Design the body plate of a hand-pushed model car that carries four cameras; 10 are needed a year, for indoor use, with a light-coloured surface. From the plate's centre (x right, y rearward), two metal beams lie under it at x = ±50 to ±54, widened inward to ±44 at the wheels, each held there by M4 screws at x = ±49, y = ±96 and ±112. Four camera struts, 12.5 × 2 mm with a 3 mm inside bend, rise through it at (0, ±137) and (±62.5, -45); their M4 foot screws are at (10.5, ±137), (27, ±137), (±62.5, -34.5) and (±62.5, -18). The 65 mm tyres turn about y = ±104, 13.5 mm below the plate's underside, with inner faces at x = ±58. Leave a central opening of at least 80 × 75 mm, an M5 hole at (-29, 121) for a cable saddle, and places for 2.5 mm cable ties at (±39, 130). A hand may press with 50 N between the axles.

The beams carry the bending, so the plate can be 4 mm white cast acrylic. It is laser-cut, needs no paint, and has its 1.5 mm tie slots milled.

The outline is 108 mm wide at the wheels, which leaves 4 mm to each tyre. Between them it widens to 137.5 mm over a length of 140 mm, to reach the side struts. At the underside's height the tyre begins at y = 74.4, so the wing's end at 70 clears it by 4.4 mm.

The opening is 94 × 86 mm, with a step of 54 × 8 mm in front. It leaves necks only 7 mm wide at its rear corners, which is acceptable only because the beams pass beneath them.

The strut notches are open to the edge, so a bent strut slides in from outside, with 0.3 mm of play round the upright and its bend. Screw holes are 4.5 mm for M4. Further tie slots, two 16 mm square ports, spare holes and a scribed line complete the plate.

The model, in FreeCAD:

```python
"""Deck."""

import math
import FreeCAD as App
import Part
from FreeCAD import Vector

WHEELBASE = 208
BRACKET_X, BRACKET_PITCH = 49, 16
M4_CLEAR = 4.5
M5_CLEAR = 5.5
DECK_T = 4
DECK_W, DECK_L, DECK_CORNER_Y, DECK_CORNER_R = 108, 290, 132, 1
WING_W, WING_L = 137.5, 140
NOSE_TAB_W, NOSE_TAB = 20, 1
WINDOW_W, WINDOW_Y = 94, (-15, 71)
WINDOW_STEP_W, WINDOW_STEP = 54, 8
PORT_W, PORT_L, PORT_Y = 16, 16, 102
SLOT_L, SLOT_W, SLOT_PITCH = 9, 1.5, 7.5
SLOT_ROW, SLOT_ROW_COUNT = (11.5, -72), 8
SLOT_PAIRS_ALONG = ((46, -50),)
SLOT_PAIRS_ACROSS = ((36.5, -96),)
SLOTS_ALONG, SLOTS_ACROSS = ((57, 23),), ((26, 81),)
SPARE_HOLES, SPARE_HOLE_D = ((43, -20),), 3
BOLT_X, BOLT_Y = 29, (-114, 121)
SEAM_W, SEAM_DEPTH = 0.2, 0.3
STRUT_W, STRUT_T, STRUT_BEND_R, STRUT_PLAY = 12.5, 2, 3, 0.3
FOOT_HOLES = (11.5, 28)
END_STRUT_Y, SIDE_STRUT_X, SIDE_STRUT_Y = 137, 62.5, -45
TIES = ((-39, 130), (39, 130))
TIE_W = 2.5
UP = Vector(0, 0, 1)


def both_sides(places):
    return [(side * x, y) for x, y in places for side in (-1, 1)]


STRUTS = {"front": (0, -END_STRUT_Y, 0), "rear": (0, END_STRUT_Y, 0), "left": (-SIDE_STRUT_X, SIDE_STRUT_Y, 90), "right": (SIDE_STRUT_X, SIDE_STRUT_Y, 90)}
STRUT_AT = {name: App.Placement(Vector(x, y, 0), App.Rotation(UP, way)) for name, (x, y, way) in STRUTS.items()}
FOOT_SCREWS = [tuple(at.multVec(Vector(x - STRUT_T / 2, 0, 0)))[:2] for at in STRUT_AT.values() for x in FOOT_HOLES]
WHEELS = {"front left": (-1, -WHEELBASE / 2), "front right": (1, -WHEELBASE / 2), "rear left": (-1, WHEELBASE / 2), "rear right": (1, WHEELBASE / 2)}
BRACKET_SCREWS = [(side * BRACKET_X, y + way * BRACKET_PITCH / 2) for side, y in WHEELS.values() for way in (-1, 1)]
SEAM_Y, SEAM_L = SIDE_STRUT_Y - STRUT_T / 2, DECK_W - 2
ALONG = both_sides([(x + k * SLOT_PITCH / 2, y) for x, y in SLOT_PAIRS_ALONG for k in (-1, 1)] + list(SLOTS_ALONG))
ACROSS = both_sides([(x, y + k * SLOT_PITCH / 2) for x, y in SLOT_PAIRS_ACROSS for k in (-1, 1)] + list(SLOTS_ACROSS))
ROW = [(SLOT_ROW[0] + (k - (SLOT_ROW_COUNT - 1) / 2) * SLOT_PITCH, SLOT_ROW[1]) for k in range(SLOT_ROW_COUNT)]
SLOTS = {"slot along": (SLOT_L, 90, ALONG + ROW), "slot across": (SLOT_L, 0, ACROSS), "tail slot": (TIE_W + SLOT_W, 0, list(TIES))}


def upright_edges(shape):
    return [e for e in shape.Edges if abs(e.CenterOfMass.z - DECK_T / 2) < 0.01]


def block(x, y, width, length):
    return Part.makeBox(width, length, DECK_T, Vector(x - width / 2, y - length / 2, 0))


def rounded_block(x, y, width, length):
    box = block(x, y, width, length)
    return box.makeFillet(DECK_CORNER_R, upright_edges(box))


def slot(x, y, length, direction):
    r = SLOT_W / 2
    h = length / 2 - r
    wire = Part.Wire([
        Part.LineSegment(Vector(-h, -r, 0), Vector(h, -r, 0)).toShape(),
        Part.Arc(Vector(h, -r, 0), Vector(h + r, 0, 0), Vector(h, r, 0)).toShape(),
        Part.LineSegment(Vector(h, r, 0), Vector(-h, r, 0)).toShape(),
        Part.Arc(Vector(-h, r, 0), Vector(-h - r, 0, 0), Vector(-h, -r, 0)).toShape(),
    ])
    solid = Part.Face(wire).extrude(Vector(0, 0, DECK_T))
    solid.rotate(Vector(0, 0, 0), UP, direction)
    solid.translate(Vector(x, y, 0))
    return solid


def deck_plate():
    notch = STRUT_T + STRUT_BEND_R + 2 * STRUT_PLAY
    edges = []
    for end in (-1, 1):
        a = Vector(end * DECK_W / 2, end * DECK_CORNER_Y, 0)
        b = Vector(-end * DECK_W / 2, end * DECK_CORNER_Y, 0)
        c = Vector(-end * DECK_W / 2, -end * DECK_CORNER_Y, 0)
        edges.append(Part.Arc(a, Vector(0, end * DECK_L / 2, 0), b).toShape())
        edges.append(Part.LineSegment(b, c).toShape())
    plate = Part.Face(Part.Wire(edges)).extrude(Vector(0, 0, DECK_T))
    plate = plate.fuse(block(0, 0, WING_W, WING_L)).removeSplitter()
    plate = plate.makeFillet(DECK_CORNER_R, [e for e in upright_edges(plate) if abs(e.CenterOfMass.x) > DECK_W / 2 - 1])
    plate = plate.fuse(block(0, -DECK_L / 2, NOSE_TAB_W, 2 * NOSE_TAB)).removeSplitter()
    # Open notches for the struts
    cuts = []
    for x, y, way in STRUTS.values():
        out = math.copysign(STRUT_W / 2 - STRUT_PLAY, x or y)
        if way:
            cuts.append(block(x + out, y + STRUT_BEND_R / 2, 2 * STRUT_W, notch))
        else:
            cuts.append(block(x + STRUT_BEND_R / 2, y + out, notch, 2 * STRUT_W))
    plate = plate.cut(cuts)
    # Windows
    plate = plate.cut(rounded_block(0, sum(WINDOW_Y) / 2, WINDOW_W, WINDOW_Y[1] - WINDOW_Y[0]))
    plate = plate.cut(rounded_block(0, WINDOW_Y[0], WINDOW_STEP_W, 2 * WINDOW_STEP))
    plate = plate.cut([rounded_block(0, y, PORT_W, PORT_L) for y in (-PORT_Y, PORT_Y)])
    # Holes
    holes = []
    for places, d in ((FOOT_SCREWS + BRACKET_SCREWS, M4_CLEAR), (both_sides([(BOLT_X, y) for y in BOLT_Y]), M5_CLEAR), (both_sides(SPARE_HOLES), SPARE_HOLE_D)):
        holes += [Part.makeCylinder(d / 2, DECK_T, Vector(x, y, 0)) for x, y in places]
    return plate.cut(holes)


deck = deck_plate()
deck = deck.cut([slot(x, y, length, direction) for length, direction, places in SLOTS.values() for x, y in places])
# scribed line between the side struts
deck = deck.cut(Part.makeBox(SEAM_L, SEAM_W, SEAM_DEPTH, Vector(-SEAM_L / 2, SEAM_Y - SEAM_W / 2, DECK_T - SEAM_DEPTH)))

result = deck.removeSplitter()
Part.show(result)
```
